Turned by a handwheel, this screw moves a saw vise's jaw over 170 mm and then holds it in tension against 9 kN of clamping force. Measured inward from the handwheel's inner face, a 20 × 35 × 10 mm thrust bearing begins at 6 mm in a 35.1 mm recess, a clamping hub with a 20 mm bore follows to 52.5 mm, then a 2 mm thrust washer, and a 12 mm long collar, bore 20 mm, begins at 54.6 mm with a 5 mm cross pin through its middle. The fixed nut, Tr20 × 4 and 54 mm long, has its far end at 226 mm when the vise is shut and at 396 mm when it is open, the arm's channel ends at 396 mm too, and the handwheel's hub is 46 mm long with a 14 mm bore and a 5 mm keyway; 150 a year, wet with coolant.

One C45 bar, turned to 437 mm overall, carries the handwheel, the thrust shoulder and the thread.

The thread's root is 15.5 mm, the smallest section under load: 9,000 N on 189 mm² gives 48 MPa. Its lead angle of 4° is small enough for friction to hold the jaw. It starts 76 mm from the handwheel, past the collar, and ends at 392 mm. That stays 4 mm short of the channel's end and still fills 48 mm of the nut with the vise wide open.

The shoulder is 30 mm across and 6 mm thick. It covers 5 mm of the bearing washer all round and turns freely in the recess, with 2.5 mm to spare all round. The balls run on a circle 27.5 mm across, and a thrust bearing of this size, 51104, needs a shoulder of at least 29 mm: one of 28 mm would be 1 mm too small, and would end only 0.25 mm outside that circle.

The handwheel's seat is 45 mm long, 1 mm less than the hub, so a washer and an M6 screw in the end clamp the wheel against the shoulder. A keyseat 25 mm long and 3 mm deep takes the torque.

The part in CadQuery (millimetres):

```python
"""Vise screw. The handwheel's hub stands on z = 0; the Tr20 x 4 thread runs down."""

import cadquery as cq

VISE_SCREW_D = 20
VISE_THREAD = (-76, -392)
QUICK_STEM = 30
THRUST_D = 30  # bearing 51104 needs at least 29
THRUST_T = 6
WASHER_T = 2
COLLAR_T = 12
QUICK_LONG = 22
WHEEL_GAP, HANDWHEEL_HUB = 0.5, 46
HANDWHEEL_KEY = (5, 25, 16, 4)  # DIN 6885: width, length, middle, floor
RUNNING = 0.06  # off the diameter of a shaft that turns or slides


def keyseat(wide, long, z, floor):
    return (
        cq.Workplane("XY")
        .box(wide, wide, long, centered=(True, False, True))
        .edges("|Y")
        .fillet(wide / 2 - 0.05)
        .translate((0, floor, z))
    )


SCREW_COLLAR_AT = WHEEL_GAP + QUICK_LONG + QUICK_STEM + WASHER_T + 0.1
COLLAR_PIN_Z = -SCREW_COLLAR_AT - COLLAR_T / 2
SCREW_HEAD = [(6, HANDWHEEL_HUB - 1), (7 - RUNNING / 2, HANDWHEEL_HUB - 2), (7 - RUNNING / 2, 0), (THRUST_D / 2, 0), (THRUST_D / 2, -THRUST_T)]
SCREW_BODY = [(7.5, VISE_THREAD[1]), ((VISE_SCREW_D - RUNNING) / 2, VISE_THREAD[1] + 2), ((VISE_SCREW_D - RUNNING) / 2, -THRUST_T)]

screw = (
    cq.Workplane("XZ")
    .polyline([(0, VISE_THREAD[1]), *SCREW_BODY, *SCREW_HEAD[::-1], (0, SCREW_HEAD[0][1])])
    .close()
    .revolve(360, (0, 0, 0), (0, 1, 0))
)
collar_pin = cq.Workplane("XZ", origin=(0, 0, COLLAR_PIN_Z)).circle(5 / 2).extrude(VISE_SCREW_D / 2, both=True)
screw = screw.cut(collar_pin)
screw = screw.faces(">Z").workplane(origin=(0, 0, 0)).hole(6, 12)  # M6
screw = screw.cut(keyseat(*HANDWHEEL_KEY))

result = screw
```
